A propeller motor's rotor turns on this part, which also centres and clamps the propeller. Heights are from the motor's mounting face.

- Two bearings of 5 mm bore, at 2.3 to 6.3 and 31 to 35 mm. The rotor must slide out forwards through both.
- Push goes into the front bearing through a shim, 0.2 mm nominal. Pull goes into the rear bearing through an M3 × 6 tail screw and 0.5 mm washer. End play is 0.1 mm.
- Rotor cap: Ø6 bore with 0.3 mm chamfers, from 36.8 to 42 mm. Two opposed M3 set screws point inward at 39.2 mm.
- Propeller hub: seats on the cap at 42 mm, 5 mm bore, 5 to 10 mm long, under an M5 lock nut 5 mm high. Pegs in the cap carry the torque.
- Loads: 30 N thrust either way, 2 kN nut preload.
- Salt water; 2,000 a year.

Salt water and a 2 kN preload point to cold-drawn 316. The shaft is turned and threaded, then ground on journal and seat.

The journal is Ø4.99, so it slides through both bearings. A Ø8 collar, 1.6 mm thick, separates the two jobs: its rear face pushes on the shim, and its front face holds the cap against the nut. Outside the cap's chamfer it bears on 16 mm², at 125 MPa. The thread's undercut, Ø3.9, is the weakest section in tension, at 167 MPa.

The seat is Ø6.015, a light press that centres the cap, with two flats for the set screws. It stops 0.2 mm below the cap's face, so the hub bears on the cap and not on the shaft.

Outside, a plain 3 mm pilot centres the hub. The thread starts 4.6 mm from the cap for the shortest hub, and the end stands out 16 mm for the longest with its nut. The tail has 6.5 mm of M3 thread.

The model, in FreeCAD:

```python
"""Shaft."""

from math import cos, radians, sin

import FreeCAD as App
import Part
from FreeCAD import Vector

BODY_L = 42
LEAD_IN = 0.3
M3 = 3
M3_CORE = 2.5
M5 = 5
DRILL_POINT = 140
MOUNT_SINK_D = 3.3
SHAFT_D = 5
REAR_Z = 2.3
TUBE_TOP = 35
END_PLAY = 0.1
JOURNAL_D = SHAFT_D - 0.01  # slides through bearing bores of 4.992 to 5
CAP_BORE = 6  # the thread passes through it untouched
SEAT_D = CAP_BORE + 0.015  # this fit centres the cap; flats and collar carry it
SEAT_TOP = BODY_L - 0.2  # so that the propeller's hub bears on the cap
SHIM_T = 0.2
COLLAR_D, COLLAR_L = 8, 1.6  # bears the 2 kN of the propeller's nut
RELIEF_D, RELIEF_W = 4.94, 0.8  # run-out for the grinding wheel, shallow enough to centre the shim
FLATS_AF, FLATS_Z = 5.2, 37.5  # open to the front: the press clocks the shaft by them, and the cross holes' burrs pass
SHAFT_OUT = 16  # M5 x 0.8, for a hub 5 to 10 long under an ISO 10511 lock nut
PILOT_L = 3
UNDERCUT_D, UNDERCUT_W = 3.9, 1.6
TIP_CHAMFER = 0.6
TAIL_THREAD_L, TAIL_DRILL_L = 6.5, 8
SHAFT_Z = REAR_Z - END_PLAY
COLLAR_Z = TUBE_TOP + SHIM_T
WEB_Z = COLLAR_Z + COLLAR_L
SHAFT_TOP = BODY_L + SHAFT_OUT
THREAD_Z = BODY_L + PILOT_L + UNDERCUT_W


def point_length(d):
    """Length of a drill's point."""
    return d / 2 * cos(radians(DRILL_POINT / 2)) / sin(radians(DRILL_POINT / 2))


def half_section(*points):
    """Face of (radius, z) points, to be revolved about the axis."""
    corners = [Vector(r, 0, z) for r, z in points]
    return Part.Face(Part.makePolygon(corners + corners[:1]))


def tapped_hole(thread_l, drill_l, sink_d):
    """Half section of a blind M3 hole that enters at z = 0."""
    return half_section((0, 0), (sink_d / 2, 0), (M3 / 2, (sink_d - M3) / 2), (M3 / 2, thread_l), (M3_CORE / 2, thread_l),
                        (M3_CORE / 2, drill_l), (0, drill_l + point_length(M3_CORE)))


journal, seat, relief, thread = JOURNAL_D / 2, SEAT_D / 2, RELIEF_D / 2, M5 / 2
shaft = half_section(
    (0, SHAFT_Z), (journal - LEAD_IN, SHAFT_Z), (journal, SHAFT_Z + LEAD_IN),
    (journal, COLLAR_Z - RELIEF_W), (relief, COLLAR_Z - RELIEF_W), (relief, COLLAR_Z), (COLLAR_D / 2, COLLAR_Z),
    (COLLAR_D / 2, WEB_Z), (seat, WEB_Z), (seat, SEAT_TOP - LEAD_IN), (seat - LEAD_IN, SEAT_TOP),
    (thread, SEAT_TOP), (thread, BODY_L + PILOT_L),
    (UNDERCUT_D / 2, BODY_L + PILOT_L), (UNDERCUT_D / 2, THREAD_Z), (thread, THREAD_Z),
    (thread, SHAFT_TOP - TIP_CHAMFER), (thread - TIP_CHAMFER, SHAFT_TOP), (0, SHAFT_TOP),
).revolve(Vector(0, 0, 0), Vector(0, 0, 1), 360)

tail_hole = tapped_hole(TAIL_THREAD_L, TAIL_DRILL_L, MOUNT_SINK_D).revolve(Vector(0, 0, 0), Vector(0, 0, 1), 360)
shaft = shaft.cut(tail_hole.translated(Vector(0, 0, SHAFT_Z)))

for x in (FLATS_AF / 2, -FLATS_AF / 2 - SEAT_D):
    shaft = shaft.cut(Part.makeBox(SEAT_D, SEAT_D, SEAT_TOP - FLATS_Z, Vector(x, -SEAT_D / 2, FLATS_Z)))

result = shaft
Part.show(result)
```
